- Carries one leg of a walking exoskeleton from the back frame, and sets the hip width. One shape serves both sides.
- Datum: the hip axis, and the frame's middle plane. The arm's centre line runs 138 mm above the axis.
- At the side: outer face 190 mm from the middle plane at zero travel. Four M6 countersunk screws pass outward, 8 mm before and behind the axis, 17 mm above and below the centre line. A belt anchor needs two M5 threads, 29 mm ahead of the axis, 20 mm above and below.
- At the back: a channel 56.6 mm high and 8.15 deep, its rear wall 144 mm behind the axis, reaching 120 mm to each side; the guide strips that close its front reach only 84. The other arm slides in it too.
- Two M6 screws clamp it from behind, 8 and 70 mm from the middle, 14 off the centre line.
- Travel: 30 mm inward, 40 outward.
- Hip torque: 96 Nm peak, 43 rated, reversing.
- 200 a year.

Both arms share one shallow channel, so they must pass each other in one layer. I cut half the height away over the last 65 mm. The tongue that remains is 32 mm high at its root and 23 at its tip, and the other arm, turned upside down, uses the free half. At the narrowest setting the tongues overlap by 60 mm with 1.7 mm between their sloping edges.

The arm is 8 mm plate, 56 high. The hip torque bends the side stretch edgewise, which is easy, but twists the rear stretch. Even if the tongue's root took it all, 3 × 96,000 / (32 × 8²) = 141 MPa, nearer 170 with the usual correction for a flat bar. 7075-T6 yields in shear at about 290 MPa, 1.7 times that, and holds the M6 threads in 8 mm. Reversed over millions of steps it bears only some 90 MPa: a root that took it all would last at the rated 43 Nm, with 76 MPa, but not if every step reached the peak.

This temper cracks on tight bends, so the single 90° bend has 64 mm inside radius, eight times the thickness; the first arms should be checked for cracks. The screw holes are machined after bending, in a jig, so that both ends agree.

CAD program (CadQuery, mm):

```python
"""Pelvic arm. X runs rearward from the hip axis, Y inward from 202 mm outside the frame's middle plane, Z from the arm's centre line, 138 mm above the hip axis: up on the left arm, down on the right."""

import cadquery as cq

HALF_WIDTH = 202
LINK_T = 12
ARM_Y, ARM_H, ARM_T, ARM_R, ARM_FRONT, ARM_BACK, ARM_END = 138, 56, 8, 64, -38, 136, 0
TONGUE_ROOT, TONGUE_EDGE = 65, (-4, 5)  # each arm ends in a tongue that passes the other's: its edge at root and tip
HIP_SCREWS = [(x, ARM_Y + y) for x in (-8, 8) for y in (-17, 17)]
ANCHOR_SCREWS = [(-29, -20), (-29, 20)]
WIDTH_SCREWS, WIDTH_ROW = (8, 70), 14  # from the middle of the back, and off the arm's middle
CLEAR = {3: 3.4, 4: 4.5, 5: 5.5, 6: 6.6}

root, tip = HALF_WIDTH - TONGUE_ROOT, HALF_WIDTH - ARM_END
inner = LINK_T + ARM_T

part = (
    cq.Workplane("XY")
    .moveTo(ARM_FRONT, LINK_T)
    .lineTo(ARM_BACK - ARM_R, LINK_T)
    .tangentArcPoint((ARM_BACK + ARM_T, inner + ARM_R), relative=False)
    .lineTo(ARM_BACK + ARM_T, tip)
    .lineTo(ARM_BACK, tip)
    .lineTo(ARM_BACK, inner + ARM_R)
    .tangentArcPoint((ARM_BACK - ARM_R, inner), relative=False)
    .lineTo(ARM_FRONT, inner)
    .close()
    .extrude(ARM_H / 2, both=True)
    .edges("(|Y and <X) or (|X and >Y)")
    .fillet(4)
)

notch = (
    cq.Workplane("YZ", origin=(ARM_BACK, 0, 0))
    .polyline([(root, -ARM_H), (tip, -ARM_H), (tip, TONGUE_EDGE[1]), (root, TONGUE_EDGE[0])])
    .close()
    .extrude(ARM_T)
    .edges("|X")
    .edges(cq.selectors.NearestToPointSelector((ARM_BACK + ARM_T / 2, root, TONGUE_EDGE[0])))
    .fillet(10)
)
part = part.cut(notch)
for corner in ((tip, TONGUE_EDGE[1]), (root, -ARM_H / 2)):
    part = (
        part.edges("|X")
        .edges(cq.selectors.NearestToPointSelector((ARM_BACK + ARM_T / 2, *corner)))
        .fillet(3)
    )

# the ZX plane has Z as its first axis and X as its second
part = (
    part.copyWorkplane(cq.Workplane("ZX", origin=(0, inner, 0)))
    .pushPoints([(y - ARM_Y, x) for x, y in HIP_SCREWS])
    .cskHole(CLEAR[6], 2 * 1.12 * 6, 90)
    .copyWorkplane(cq.Workplane("ZX", origin=(0, inner, 0)))
    .pushPoints([(z, x) for x, z in ANCHOR_SCREWS])
    .hole(5)
    .copyWorkplane(cq.Workplane("YZ", origin=(ARM_BACK + ARM_T, 0, 0)))
    .pushPoints([(HALF_WIDTH - x, WIDTH_ROW) for x in WIDTH_SCREWS])
    .hole(6)
)

result = part
```
